Needed: the front plate of a thermal camera's case, which also carries the camera's window. Positions count from the centre of the case's front.

- The case's front edge is a 100 mm circle cut to 88 mm wide, with a soft gasket on it.
- Screw posts for 2.9 mm screws stand 36 mm to each side, 23 mm above and below.
- The window is a germanium disc, 49 mm across and 2 mm thick, which is costly and scratches. The lens behind it is 43 mm across and ends 3 mm behind the case's front edge. The gasket closes to 1 mm.
- Sun, rain and spray, IP54.
- 20 a year.

The plate must press a gasket evenly and hold a window, and has no depth of its own. Flat 5052 aluminium, 4 mm thick, does that without a mould. It is profile-cut, its four 3.2 mm holes are drilled, and it is tumbled and powder-coated.

Its outline follows the case, so the gasket is covered and no ledge holds water. The 43 mm opening matches the lens and leaves a 3 mm rim all round for gluing the window.

The window goes on the inside. There it sits 4 mm behind the front face, out of reach of most knocks, and its glue must hold it against pressure from outside. Its back still clears the lens by 2 mm. The screw holes keep at least 7 mm from centre to edge.

CAD program (build123d, mm):

```python
"""Starboard pod face. Its back lies on z = 0, 1 mm in front of the case's edge; z points forward and y up."""

from functools import cache
from build123d import *

POD_D = 100
POD_W = 88
POD_FACE_T = 4
POD_WINDOW = 43
POD_SCREWS = [(x, z) for x in (-36, 36) for z in (-23, 23)]


def pod_outline(inset):
    with BuildSketch() as outline:
        Circle(POD_D / 2 - inset)
        Rectangle(POD_W - 2 * inset, POD_D, mode=Mode.INTERSECT)
    return outline.sketch.face()


def pod_face(extra_holes):
    with BuildPart() as face:
        with BuildSketch():
            add(pod_outline(0))
            Circle(POD_WINDOW / 2, mode=Mode.SUBTRACT)
            with Locations(*POD_SCREWS):
                Circle(1.6, mode=Mode.SUBTRACT)
            for at in extra_holes:
                with Locations(at):
                    Circle(3, mode=Mode.SUBTRACT)
        extrude(amount=POD_FACE_T)
    return face.part


@cache
def make_starboard_pod_face():
    return pod_face([])


result = make_starboard_pod_face()
```
